In a model crane's telescopic boom, each of two sliding tubes needs one piece that holds it at any length and also stops it after 140 mm; that makes 20,000 a year. Each tube has a groove along its underside, 6 mm wide or more, which leaves 1.2 mm of height above the floor that it slides on, and a 5.2 mm round hole through the 1 mm wall above the groove, with 1.2 mm free above that wall. The tube can rise another 0.2 mm before it meets the roof above it, or sink 0.2 mm before it meets the floor. With the tube closed, a stop on the floor, at least 4 mm wide and 0.9 mm high, stands 162 mm ahead of the hole's centre. On a steep boom the weight and the hook load push back with about 2 N, and all surfaces run dry.

Holding and stopping can share one strip, because both happen in the same groove. It is full-hard stainless 301, 0.25 mm thick and 5 mm wide, sheared from strip of that width and bent.

A tab at the rear stands up in the round hole and ties the leaf to the tube. It is 2.9 mm high, so it reaches 0.7 mm past the wall, and still 0.5 mm when the tube is up against the roof. The leaf then bows up to the groove's roof and comes down again 20.5 mm ahead. It touches the floor only with rounded bends, which don't scrape.

Its crown is bent 14 degrees further than the model below shows, which draws the leaf as it sits under the tube. That is about 1.25 mm of deflection, but 0.2 mm of it goes in lifting the tube to the roof above. The other 1.05 mm, at 7.1 N/mm, gives 7.4 N. Rubbing on the floor below and pressing the tube against that roof, it is sure to drag with 2 x 0.15 x 7.4 = 2.2 N, just over the 2 N load. With 12 degrees, 1.07 - 0.2 = 0.87 mm would give 6.2 N, and only 1.9 N of drag. The 14 degrees bend the strip to about 720 MPa, but a tube pushed down to the floor bends the leaf by 1.25 + 0.2 = 1.45 mm, and the strip to about 1000 MPa. Even full-hard strip may yield a little from 965 MPa, so each leaf is pressed down to a height of 1 mm once after bending, and must still have its 14 degrees then.

The toe ends 22 mm ahead of the tab, so it meets the stop after 140 mm. It is turned up a little, so that its edge rides clear of the floor.

CAD program (FreeCAD, mm):

```python
"""Section spring. A bowed leaf: it drags on the floor below it with two round bends, and its turned-up toe is the section's stop"""

import math
import FreeCAD as App
import Part
from FreeCAD import Vector

LEAF_T, LEAF_R = 0.25, 1  # strip and bend radius of the friction leaves
LEAF_SOLE = LEAF_T / 2 - 0.04  # the leaves are drawn a little into the floors that they press on
SLIDE_PLAY = 0.2
GROOVE = 1
LEAF_W = 5
LEAF_L = 22
LEAF_TAB = 2.9
LEAF_TOE = 1.5
# the leaf is drawn as it sits; its crown is bent 14 degrees further, still there after one pressing to a height of 1 mm
LEAF = [(0, LEAF_TAB), (0, LEAF_SOLE - 0.1), (LEAF_L / 2, GROOVE + SLIDE_PLAY - LEAF_SOLE), (LEAF_L - LEAF_TOE, LEAF_SOLE), (LEAF_L, LEAF_SOLE + 0.25)]
width = LEAF_W
line = [Vector(x, -width / 2, z) for x, z in LEAF]


def strip_side(offset):
    """Edges at an offset from the centre line of the strip, with an arc at each bend"""

    def beside(point, along):
        return point + Vector(0, 1, 0).cross(along).normalize() * offset

    edges = []
    last = beside(line[0], line[1] - line[0])
    for before, bend, after in zip(line, line[1:], line[2:]):
        back = (before - bend).normalize()
        ahead = (after - bend).normalize()
        radius = LEAF_R + LEAF_T / 2
        half = back.getAngle(ahead) / 2
        setback = radius / math.tan(half)
        middle = bend + (back + ahead).normalize() * (radius / math.sin(half) - radius)
        start = beside(bend + back * setback, back * -1)
        mid = beside(middle, ahead - back)
        end = beside(bend + ahead * setback, ahead)
        edges.append(Part.LineSegment(last, start).toShape())
        edges.append(Part.Arc(start, mid, end).toShape())
        last = end
    tip = beside(line[-1], line[-1] - line[-2])
    edges.append(Part.LineSegment(last, tip).toShape())
    return edges


one = strip_side(LEAF_T / 2)
other = strip_side(-LEAF_T / 2)
tab_end = Part.LineSegment(other[0].Vertexes[0].Point, one[0].Vertexes[0].Point).toShape()
toe_end = Part.LineSegment(one[-1].Vertexes[-1].Point, other[-1].Vertexes[-1].Point).toShape()
outline = Part.Wire(one + [toe_end] + other[::-1] + [tab_end])
leaf = Part.Face(outline).extrude(Vector(0, width, 0))

result = leaf
Part.show(result)
```
